- **Job:** pushed with one finger, it frees a cookie press's plunger by moving two sliding pawls together.
- **Datum:** the head's axis is x = 0 and the button's axis z = 0. It is pushed towards +x.
- **Hole:** 18.8 mm, through a wall whose inner face, at x = −23, must keep the button in. The head is 70 mm across outside.
- **Pawls:** two upright legs, 14 mm wide, with faces at x = −20.5. One spans z = −10 to −1.5. The other spans 8.2 to 16.7 and sinks by up to 5.7 mm as the handle is pressed.
- **Travel:** 2.6 mm, ending on a block at x = −17.9.
- **Room inside:** floor at z = −10; screw towers leave 20.6 mm of width.
- **Force:** each pawl's spring gives 2 to 3 N. A thumb may push with 100 N.
- **Made:** 200,000 a year; washed by hand.

At rest a plain plunger would catch only the lowest 1 mm of the upper leg, and nothing would keep it in. I put a flange behind the wall instead. It is 2.5 mm thick and fills the space between the legs and the wall. It runs from z = −9.8 to 13, so it covers 4.8 mm of the upper leg at rest and still meets it when the leg has sunk.

The flange is 20 mm wide, which passes the screw towers by 0.3 mm on each side. It also keeps the button from falling out, and it ends the travel by landing on the block.

The visible part is 18.4 mm across and runs with 0.2 mm of play all round. Its face follows the curve of the head and stands just proud of it, with edges rounded to 0.4 mm for the finger.

It is a cup with 2 mm walls, moulded in ABS and drawn straight along its axis, so it needs no slides and does not sink at the face.

CAD program (CadQuery, mm):

```python
"""Button."""

import cadquery as cq

HEAD_Z = 128
SEAM_Z = 155.5
NECK_L = 15
WALL = 2.5
DRAFT = 0.75
PLAY = 0.2
FLOOR_Z = HEAD_Z + NECK_L
FLOOR_TOP = FLOOR_Z + WALL
PAWL_FRONT = -20.5
BUTTON_D, BUTTON_FACE, BUTTON_WALL, BUTTON_EDGE = 18.4, [(32.4, -10), (35.2, 0), (33, 10)], 2, 0.4
FLANGE_W = 20
FLANGE_UP = 13


def button_skin(inset):
    """The button's face carries on the curve of the head."""
    return (
        cq.Workplane("XZ")
        .moveTo(0, BUTTON_FACE[0][1])
        .lineTo(*BUTTON_FACE[0])
        .spline(BUTTON_FACE[1:], includeCurrent=True)
        .lineTo(0, BUTTON_FACE[-1][1])
        .close()
        .revolve(360, (0, 0, 0), (0, 1, 0))
        .translate((inset, 0, 0))
    )


low = FLOOR_TOP + PLAY - SEAM_Z
inward = cq.Plane(origin=(PAWL_FRONT, 0, 0), xDir=(0, 0, 1), normal=(-1, 0, 0))

hollow = (
    cq.Workplane(inward)
    .circle(BUTTON_D / 2 - BUTTON_WALL)
    .extrude(20, taper=DRAFT)
    .intersect(button_skin(BUTTON_WALL))
)

button = (
    cq.Workplane(inward)
    .workplane(offset=WALL)
    .circle(BUTTON_D / 2)
    .extrude(20, taper=DRAFT)
    .intersect(button_skin(0))
    .faces("<X")
    .edges()
    .fillet(BUTTON_EDGE)
)

# the flange keeps the button in and pushes both pawls
flange = (
    cq.Workplane(inward)
    .center((low + FLANGE_UP) / 2, 0)
    .placeSketch(cq.Sketch().rect(FLANGE_UP - low, FLANGE_W).vertices().fillet(2))
    .extrude(WALL, taper=DRAFT)
)

result = button.union(flange).cut(hollow)
```
